- Upper skin of a cargo drone's hub; it must lift off without freeing the arms. Datum: hub centre, arms at 0, 60 ... 300 degrees.
- Arm clamps below: M4 threads 120 out along each arm, 20 mm either side of its line, and 225 out, 38 mm either side. Each arm pushes inward with 4.7 kN at peak thrust.
- Posts with M4 threads: 187 out, 70 either side.
- Side panels, 1.5 mm thick, midway between arms at 226; tabs 24 long, 40 either side.
- On top, midway between arms: a deck, 224 across flats, with M3 screws at radius 122; a dome with M3 screws at 151. Both come off often.
- Antenna mast at (216, -55): 8 mm stud with a flat 3.2 from its axis, toward +x. Its lead's grommet needs a 12 mm hole at (196, -55).
- A hand must reach the plugs under the deck.
- 100 a year.

The plate carries arm loads in its own plane, so sheet is enough. I take 2.5 mm 6061-T6, routed and drilled in one set-up, then anodised. Four screws share 4.7 kN per arm: 1.2 kN on 4 x 2.5 mm is about 120 MPa in bearing. Their holes are 4.2 mm, a close fit, so that all four pull together. The posts get 4.5 mm.

The outline has twelve sides, with 90 mm flats across the arms. Slots of 25.3 x 1.8 mm take the panels' tabs.

The hatch is a hexagon 208 mm across flats, wide enough for a hand and covered by the deck. Its corners have a 30 mm radius. Sharp corners would break into the holes for the deck's screws; now about 4.5 mm of metal is left. Those holes and the dome's are 4.2 mm, for M3 press nuts, because the sheet is too thin for threads that are used often. The mast's hole has a flat, so that the antenna can't turn.

The model, in build123d:

```python
"""Top plate. A hand reaches all plugs, fuses and strain reliefs through its hatch; it comes off without freeing the arms."""

from math import cos, radians, sin
from build123d import *

CLEAR = {3: 3.4, 4: 4.5, 8: 8.4}
ARMS = 6
ARM_ANGLES = [360 / ARMS * k for k in range(ARMS)]
BAY_ANGLES = [a + 180 / ARMS for a in ARM_ANGLES]
HUB_R = 240
HUB_FLAT = 92
TOP_T = 2.5
PLATE_CORNER = 4
PANEL_R = 226
TAB_PITCH = 80
TAB_SLOT_L = 25.3
TAB_SLOT_W = 1.8
CLAMP_RS = (120, 225)
CLAMP_YS = (20, 38)
CLAMP_HOLE = 4.2
STANDOFF_X = 187
STANDOFF_Y = 70
HATCH_R = 104
HATCH_CORNER = 30
DECK_SCREW_R = 122
DOME_SCREW_R = 151
PRESS_NUT_HOLE = 4.2
MAST_AT = (216, -55)
MAST_D = 8
FOOT_FLAT = 3.2  # on the stud; it keeps the compass pointing one way
MAST_LEAD_AT = (196, -55)
MAST_LEAD_HOLE = 12
ON = (Align.CENTER, Align.CENTER, Align.MIN)
Z = Vector(0, 0, 1)


def turned(x, y, angle):
    return x * cos(radians(angle)) - y * sin(radians(angle)), x * sin(radians(angle)) + y * cos(radians(angle))


def ring_of(radius, angles):
    return [turned(radius, 0, a) for a in angles]


def at_height(points, z):
    return [(x, y, z) for x, y in points]


CLAMP_HOLES = [turned(r, s * y, a) for a in ARM_ANGLES for r, y in zip(CLAMP_RS, CLAMP_YS) for s in (-1, 1)]
STANDOFF_HOLES = [turned(STANDOFF_X, s * STANDOFF_Y, a) for a in ARM_ANGLES for s in (-1, 1)]
DOME_HOLES = ring_of(DOME_SCREW_R, BAY_ANGLES)
DECK_HOLES = ring_of(DECK_SCREW_R, BAY_ANGLES)


def drill(d, depth, mouths, along=-Z):
    with Locations(*[Plane(m, z_dir=along) for m in mouths]):
        Cylinder(d / 2, depth, align=ON, mode=Mode.SUBTRACT)


def hub_outline():
    with BuildSketch() as outline:
        Polygon(*[turned(HUB_R, s * HUB_FLAT / 2, a) for a in ARM_ANGLES for s in (-1, 1)], align=None)
        fillet(outline.vertices(), PLATE_CORNER)
        with PolarLocations(PANEL_R, ARMS, BAY_ANGLES[0]), GridLocations(0, TAB_PITCH, 1, 2):
            SlotOverall(TAB_SLOT_L, TAB_SLOT_W, rotation=90, mode=Mode.SUBTRACT)
    return outline.sketch


def hexagon(r, corner):
    """Its flats face the arms."""
    with BuildSketch() as outline:
        RegularPolygon(r, ARMS, major_radius=False, rotation=BAY_ANGLES[0])
        fillet(outline.vertices(), corner)
    return outline.sketch


def mast_hole():
    with BuildSketch() as hole:
        Circle(CLEAR[8] / 2 - 0.1)
        with Locations((FOOT_FLAT + 0.1, 0)):
            Rectangle(MAST_D, MAST_D, align=(Align.MIN, Align.CENTER), mode=Mode.SUBTRACT)
        fillet(hole.vertices().group_by(Axis.X)[-1], 1)
    return hole.sketch


with BuildPart() as plate:
    extrude(hub_outline(), TOP_T)
    extrude(hexagon(HATCH_R, HATCH_CORNER), TOP_T, mode=Mode.SUBTRACT)
    drill(CLAMP_HOLE, TOP_T, at_height(CLAMP_HOLES, TOP_T))
    drill(CLEAR[4], TOP_T, at_height(STANDOFF_HOLES, TOP_T))
    drill(PRESS_NUT_HOLE, TOP_T, at_height(DOME_HOLES + DECK_HOLES, TOP_T))
    extrude(Pos(*MAST_AT) * mast_hole(), TOP_T, mode=Mode.SUBTRACT)
    drill(MAST_LEAD_HOLE, TOP_T, [(*MAST_LEAD_AT, TOP_T)])

result = plate.part
```
